- Seals the joint between a servo motor's body and the base of its power connector, round the opening for the leads.
- Datum: centre of the joint, x along the motor, y across.
- Below: a flat milled face 29.5 long in x, with a window for the leads, 9 x 30 with 3.5 mm corners, centred at x = -6.25.
- Above: a foot 29 long in x, with a recess 0.8 deep and 48 wide in y that runs out at both ends.
- Opening in the foot: 19 x 37 with 4 mm corners, centred at x = -1.
- Four M5 screws clamp the joint, at 19 x 72 centres, outside the recess.
- IP67 against coolant and oil, with the body at up to about 96 °C.
- 6,000 a year.

Metal meets metal outside the recess, so the screws can't overload the seal, and the squeeze follows from the thickness alone. Sheet of 1 mm in a 0.8 mm recess is pressed by 20%, enough to fill the marks left by milling.

The outline is 29 x 47 mm. That is the foot's full length, with 0.5 mm free on each side of the recess for the rubber to spread. The opening matches the leads' way in the foot. The narrowest land is then 4 mm, at the end where the opening sits closer to the edge, and the sides have 5 mm. The window below reaches 0.25 mm under that narrow land, so 3.75 mm of it seals on the milled face.

Nitrile rubber stands coolant and oil, and 96 °C is close to its limit. A flat shape with one opening needs no mould: a steel-rule die cuts it from sheet.

The part in FreeCAD (millimetres):

```python
"""Base gasket."""

import FreeCAD as App
import Part
from FreeCAD import Vector

FOOT_L = 29
DUCT_X = -1
DUCT_L = 19
DUCT_W = 37
BASE_GASKET_W = 47
BASE_GASKET_T = 1


def rounded(length, width, height, radius, x=0, y=0):
    block = Part.makeBox(length, width, height, Vector(x - length / 2, y - width / 2, 0))
    corners = [
        e for e in block.Edges
        if abs(e.Vertexes[0].Z - e.Vertexes[-1].Z) > height / 2
    ]
    return block.makeFillet(radius, corners)


def duct_outline():
    return rounded(DUCT_L, DUCT_W, BASE_GASKET_T, 4, DUCT_X, 0)


gasket = rounded(FOOT_L, BASE_GASKET_W, BASE_GASKET_T, 2).cut(duct_outline())

result = gasket
Part.show(result)
```
